- Swivel pin that joins a robot vacuum's caster fork to the chassis and turns with the fork.
- Heights run up from the underside of the fork's top. The caster's roller turns 1.4 mm below that face, and a rib stands 4.6 mm from the swivel axis.
- Fork: acetal, 3.93 mm bore from 0 to 2.6 mm.
- Chassis: ABS socket, 4.2 mm bore from 2.7 to 13.6 mm, open at the top.
- The fork must not drop out when the robot is lifted, yet the workshop must be able to take it off.
- Load when the robot is set down nose first: 25 N at the roller, 6 mm off the swivel axis, so 0.15 N m of bending.
- Dry rooms, but floors are sometimes damp from mopping.
- Needed: 60,000 a year.

A headed pin with a groove does the whole job, and at 60,000 a year it is cheaper to head it from wire than to turn it and throw the chips away. Two blows form the head in C10C steel; the groove is rolled afterwards, and zinc protects it from damp.

The shank is 4 mm: a press fit in the fork, so both turn together, and 0.2 mm free in the socket. Bending gives 150 N mm / 6.3 mm³ = 24 MPa, which soft steel carries easily.

The head is 7 mm across and 1.2 mm thick, so it clears the roller and the rib, and bears against the underside of the fork's top. From there the shank is 16 mm long. A groove 3.2 mm in diameter and 0.65 mm wide begins at 13.75 mm, just above the socket, for a standard retaining clip. That leaves 0.15 mm below the clip, so the caster swings freely without rattling. The tip is chamfered to enter both bores.

CAD program (CadQuery, mm):

```python
"""Caster stem. Heights here run up from the floor; the underside of the fork's top is at z = 21.4."""

import cadquery as cq

WALL = 2
FORK_TOP = 24
SOCKET_TOP = 35

STEM_HEAD, STEM_GROOVE, STEM_TIP = FORK_TOP - WALL - 0.6, SOCKET_TOP + 0.15, SOCKET_TOP + 2.4

stem = (
    cq.Workplane("XY", origin=(0, 0, STEM_HEAD - 1.2))
    .circle(3.5)
    .extrude(1.2)
    .faces("<Z")
    .chamfer(0.3)
    .union(
        cq.Workplane("XY", origin=(0, 0, STEM_HEAD))
        .circle(2)
        .extrude(STEM_TIP - STEM_HEAD)
        .faces(">Z")
        .chamfer(0.4)
    )
)

# the groove
stem = stem.cut(
    cq.Workplane("XY", origin=(0, 0, STEM_GROOVE))
    .circle(3)
    .circle(1.6)
    .extrude(0.65)
)

result = stem
```
